Fitters take this cover off to reach two drive belts inside a robot's forearm; in service it keeps out welding dust and oil mist. It closes a window 60 mm wide and 210 high in a flat machined land of 94 × 244 mm. Measured from the window's middle, eight M5 threads lie at ±37.5 mm across and at ±35 and ±105 mm along. A 5 mm tool hole at 37 mm to one side must be covered too. A rubber gasket, 1.5 mm thick with a 15 mm rim, lies between and should be squeezed to 1.2 mm all round. There is no pressure inside. The yearly need is 1,000.

A flat plate is enough, if it stays flat between its screws. Squeezing the rubber by a fifth takes roughly 1 MPa, or 15 N per millimetre of the rim. Over the longest gap between screws, 75 mm, that load bows a 1.5 mm sheet eight times as far as one of 3 mm, so the thicker sheet is chosen. How evenly it squeezes the rubber is to be tested.

The plate is 90 × 240 mm with 14 mm corners, so it stays inside the land and covers the tool hole. Eight 5.5 mm holes pass the screws. It is laser-cut from DC01, tumbled to take the edge off for the fitters' hands, and painted against rust.

CAD program (CadQuery, mm):

```python
"""Side cover."""

import cadquery as cq

CLEAR = {3: 3.4, 4: 4.5, 5: 5.5, 6: 6.6, 8: 9, 10: 11, 12: 13.5, 16: 17.5, 24: 26}
SIDE_COVER = (90, 240, 14)
WINDOW = (60, 210, 8)
SIDE_COVER_T = 3
SIDE_SCREWS = [(side * (SIDE_COVER[0] + WINDOW[0]) / 4, z) for side in (1, -1) for z in (-105, -35, 35, 105)]

result = (
    cq.Workplane("XY")
    .rect(*SIDE_COVER[:2])
    .extrude(SIDE_COVER_T)
    .edges("|Z")
    .fillet(SIDE_COVER[2])
    .faces(">Z")
    .workplane(origin=(0, 0, SIDE_COVER_T))
    .pushPoints(SIDE_SCREWS)
    .hole(CLEAR[5])
)
```
